- Joins a spin dryer's overhung rotor to its motor hub: centres it, sets its angle and passes torque.
- Hub, from its face: 19.05 H7 bore for 24 mm of stem; 5 mm slot at radius 16 for a 3/16 × 5/8 inch dowel; 12 mm shaft nose, tapped M8, inside the stem's last 12 mm.
- Rotor: 316L disc, 7.94 mm thick, bored 19.05; rear face at most 38 mm ahead of the hub face.
- M8 bolt from the disc side, 7 kN: 40 mm under the head, last 14 threaded, waist 6.35. Head 13.4 × 10, with a 1.5 mm O-ring on an 11.1 mm groove. It stays captive and below the disc's inner face.
- Load at 1,800 rpm: 8.7 kg, 70 mm ahead of the hub face; 110 N imbalance, 105 mm ahead.
- Off-centre: 33 µm at most.
- Rinse water, traces of acid and alkali, 80 °C; no trapped water.
- 150 a year.

The stem must centre the rotor within 33 µm and keep its shoulder shut on the hub.

- **Material and process:** 316L, turned and welded to the disc on both sides, which closes the joint to water. Stem, shoulder and bores are finished after welding, on one axis.
- **Fit:** 19.02 js7 leaves at most 0.062 mm of play, so 31 µm off-centre.
- **Shoulder:** 44.4 mm across. The 7 kN keeps it shut to about 45 N m; weight and imbalance bring 8.7 × 9.81 × 0.07 + 110 × 0.105 = 18 N m.
- **Well:** 13.5 mm squeezes the O-ring's cord to 1.2 mm. Its mouth opens to 14.7 mm, clearing the 14.1 mm ring. At 11 mm deep it sinks the head 1 mm. The shoulder, 19 mm behind the disc, lets the 40 mm bolt reach through the 12 mm nose.
- **Keeper:** 8 mm of M8 thread passes the bolt's waist but holds its thread. The 8.5 mm bore behind lets the bolt back out of the nose.
- **Pin hole:** 4.74 mm, a press fit for the dowel.

The part in build123d (millimetres):

```python
"""Drive stem. Z = 0 is the disc's rear face, and +Z points to the motor: the motor hub's face lies at Z = HUB_L."""

from math import radians, tan
from build123d import *

EDGE_BREAK = 0.4
HOLE_CHAMFER = 0.5
DISC_T = 7.94
DISC_BORE = 19.05  # takes the stem's spigot
LEAD_ANGLE = 30
STEM_D = 19.02
STEM_L = 43
HUB_D, HUB_L = 44.4, 19  # fillet-welded on the disc's rear face
SPIGOT_D = DISC_BORE - 0.05  # seal-welded to the disc's inner face and dressed flush, so that no water gets into the joint
WELL_D, WELL_LEAD, WELL_DEPTH = 13.5, 1, 11  # the bolt's head fills it, and the O-ring shuts it
SEAT_Z = WELL_DEPTH - DISC_T
KEEPER_L, BOLT_BORE = 8, 8.5  # a short M8 thread behind the seat keeps the bolt
MOUTH_D, MOUTH_DEPTH = 12.7, 13  # clears the nose of the motor shaft
PIN_R = 16
PIN_HOLE_D, PIN_HOLE_DEPTH = 4.74, 10.5
BOLT_D = 8
ON_BASE = (Align.CENTER, Align.CENTER, Align.MIN)
UNDER_TOP = (Align.CENTER, Align.CENTER, Align.MAX)


def stem_bores():
    """Radius and height of the bolt's well, and of the bore at the drive end, each from its mouth to the keeper."""
    well, keeper, bore, mouth, c = WELL_D / 2, BOLT_D / 2, BOLT_BORE / 2, MOUTH_D / 2, HOLE_CHAMFER
    return ([(well + WELL_LEAD * tan(radians(LEAD_ANGLE)), -DISC_T), (well, WELL_LEAD - DISC_T), (well, SEAT_Z),
             (keeper + EDGE_BREAK, SEAT_Z), (keeper, SEAT_Z + EDGE_BREAK)],
            [(mouth + c, STEM_L), (mouth, STEM_L - c), (mouth, STEM_L - MOUTH_DEPTH), (bore, STEM_L - MOUTH_DEPTH),
             (bore, SEAT_Z + KEEPER_L), (keeper, SEAT_Z + KEEPER_L)])


front, rear = stem_bores()
with BuildPart() as stem:
    for d, length in ((HUB_D, HUB_L), (STEM_D, STEM_L)):
        Cylinder(d / 2, length, align=ON_BASE)
        chamfer(stem.edges().sort_by(Axis.Z)[-1], HOLE_CHAMFER)
    Cylinder(SPIGOT_D / 2, DISC_T, align=UNDER_TOP)
    with BuildSketch(Plane.XZ):
        Polygon((0, -DISC_T), *front, *reversed(rear), (0, STEM_L), align=None)
    revolve(axis=Axis.Z, mode=Mode.SUBTRACT)
    with Locations((PIN_R, 0, HUB_L)):
        CounterSinkHole(PIN_HOLE_D / 2, PIN_HOLE_D / 2 + EDGE_BREAK, PIN_HOLE_DEPTH, 90)

result = stem.part
```
